Two of these go into each mower, 600 a year: the wheel body between the drive hub and an airless rubber tyre.

Measure z outward from the hub's outer end. The hub has a 24.7 mm spigot and an 86 mm flange whose face is at z = -5. In that face are six pockets, 9.2 mm wide and 3 mm deep, on a 70 mm circle, with 4.5 mm screw holes behind them. The wheel's centre bolt and 24 mm washer must pass through from outside.

The tyre runs from z = -21 to 56. Its bore is about 207 mm and should be stretched by 2%. A 4 mm rubber flange inside it bears outward at z = 17 and is clamped from behind by a ring with twelve screws on a 190 mm circle. The ring has a barrel of its own, which carries the tyre's inner half, so the wheel body need only carry the tyre from z = 17 outward.

Each wheel carries up to 294 N and 30 N m. It lives in sun, mud and wet grass, and is seen from the side.

Sun and appearance point to ASA, which keeps its colour outdoors. Six hundred a year justify a mould, and all the bosses then come free.

A cone 3 mm thick joins the hub to the tyre's seat, near its outer edge. It is stiffer than a flat disc, and leaves the centre open for the bolt. The seat is a barrel about 212 mm across, which gives the tyre its stretch. A 222 mm lip at z = 56 stops the tyre from walking off.

Six 9 mm bosses sink 3 mm into the hub's pockets and carry the torque as dogs, so the screws needn't. At 30 N m each takes 30 / 0.035 / 6 = 143 N, or about 5 MPa on its side. A ring wall ties them together and rests on the hub's flange.

Twelve more bosses end at z = 17 for the clamping ring. All bosses have pilot holes for tapping screws, and stand on thin ribs. Drafted walls let the part leave the mould. Eighteen fine ribs mark the outer face.

CAD program (CadQuery, mm):

```python
"""Dish."""

import math
import cadquery as cq

TAPPING_PILOT = 3.4
DRAFT = 1


def polar(r, angle, x=0):
    return x + r * math.cos(math.radians(angle)), r * math.sin(math.radians(angle))


def circle_of(d, count, start=0, x=0):
    return [polar(d / 2, start + k * 360 / count, x) for k in range(count)]


TYRE_Z = (-21, 56)
RIM_R, DISH_R, DISH_WALL, DISH_CONE, DISH_HOLE, DISH_RIBS = 111, 103, 3, (3, 47), 25, 18
BARREL_Z, HUB_FACE, BOSS_D, BOSS_SUNK, BOSS_WALL = 17, -5, 9, 3, 2.4
HUB_PCD = 70
TYRE_SCREWS, HUB_SCREWS = circle_of(190, 12), circle_of(HUB_PCD, 6, 30)


def round_piece(*points):
    """A round piece from half its section, through (diameter, z) or (diameter, z, chamfer)."""
    corners, out = [cq.Vector(p[0] / 2, p[1]) for p in points], []
    for k, (p, corner) in enumerate(zip(points, corners)):
        sides = (corners[k - 1], corners[(k + 1) % len(points)]) if len(p) > 2 else ()
        out += [corner + (side - corner).normalized() * p[2] for side in sides] or [corner]
    return cq.Workplane("XZ").polyline([(v.x, v.y) for v in out]).close().revolve(360, (0, 0, 0), (0, 1, 0))


LEAN = math.tan(math.radians(DRAFT))


def cone_z(r, lift=0):
    """The height of the dish's cone at radius r."""
    return DISH_CONE[0] + lift + (r - DISH_HOLE / 2) * (DISH_CONE[1] - DISH_CONE[0]) / (DISH_R - DISH_HOLE / 2)


def barrel_d(z):
    """The tyre's seat, with its draft."""
    return 2 * (DISH_R + DISH_WALL - (TYRE_Z[1] - z) * LEAN / 2)


rim, sleeve, back = TYRE_Z[1], DISH_HOLE / 2 + DISH_WALL, -1.1 * DISH_WALL
dish = round_piece(
    (DISH_HOLE, HUB_FACE), (2 * sleeve - 0.4, HUB_FACE), (2 * sleeve, cone_z(sleeve, back)),
    (2 * DISH_R, cone_z(DISH_R, back)), (2 * DISH_R + 0.6, BARREL_Z),
    (barrel_d(BARREL_Z), BARREL_Z), (barrel_d(rim), rim), (2 * RIM_R, rim),
    (2 * RIM_R, rim + DISH_WALL, 1), (2 * DISH_R + 0.5, rim + DISH_WALL, 1),
    (2 * DISH_R, DISH_CONE[1]), (DISH_HOLE + 0.3, DISH_CONE[0]),
)

# Fine ribs on the face, which flare at the rim
rib = (
    cq.Workplane("XY")
    .polyline([(18, -0.7), (88, -0.7), (DISH_R + 1, -6), (DISH_R + 1, 6), (88, 0.7), (18, 0.7)])
    .close()
    .extrude(rim)
    .intersect(round_piece((30, cone_z(15, -1)), (2 * DISH_R + 2, cone_z(DISH_R + 1, -1)),
                           (2 * DISH_R + 2, cone_z(DISH_R + 1, 1.2)), (30, cone_z(15, 1.2))))
)
for k in range(DISH_RIBS):
    dish = dish.union(rib.rotate((0, 0, 0), (0, 0, 1), k * 360 / DISH_RIBS))

# A ring wall ties the hub's bosses together, and stands on the hub's flange
near, far = HUB_PCD / 2 - BOSS_WALL / 2, HUB_PCD / 2 + BOSS_WALL / 2
dish = dish.union(round_piece((2 * near + 0.4, HUB_FACE), (2 * far - 0.4, HUB_FACE),
                              (2 * far, cone_z(far, -2)), (2 * near, cone_z(near, -2))))

# Bosses behind it, each on a rib: from, to
spread = 2 * rim * math.tan(math.radians(DRAFT / 2))
for places, face, sunk, start, end in (
    (HUB_SCREWS, HUB_FACE, BOSS_SUNK, sleeve - 1, 62),
    (TYRE_SCREWS, BARREL_Z, 0, DISH_R - 8, DISH_R + 1),
):
    r, foot = math.hypot(*places[0]), face - sunk
    inside, heel = min(start, r - BOSS_D), min(end, r + BOSS_D)
    web = (
        cq.Workplane("XY", origin=((start + end) / 2, 0, face + 1))
        .rect(end - start, 1.6)
        .workplane(offset=rim)
        .rect(end - start + spread, 1.6 + spread)
        .loft(ruled=True)
    )
    boss = (
        cq.Workplane("XY", origin=(r, 0, foot))
        .circle(BOSS_D / 2)
        .extrude(rim, taper=-DRAFT / 2)
        .union(web)
        .intersect(round_piece((2 * inside, foot), (2 * heel, foot),
                               (2 * end, cone_z(end, -2)), (2 * inside, cone_z(inside, -2))))
    )
    for x, y in places:
        dish = dish.union(boss.rotate((0, 0, 0), (0, 0, 1), math.degrees(math.atan2(y, x))))
    pilots = (
        cq.Workplane("XY", origin=(0, 0, foot))
        .pushPoints(places)
        .circle((TAPPING_PILOT + 0.1) / 2)
        .extrude(cone_z(r - 2, back) - foot, taper=DRAFT / 2)
    )
    dish = dish.cut(pilots)

result = dish
```
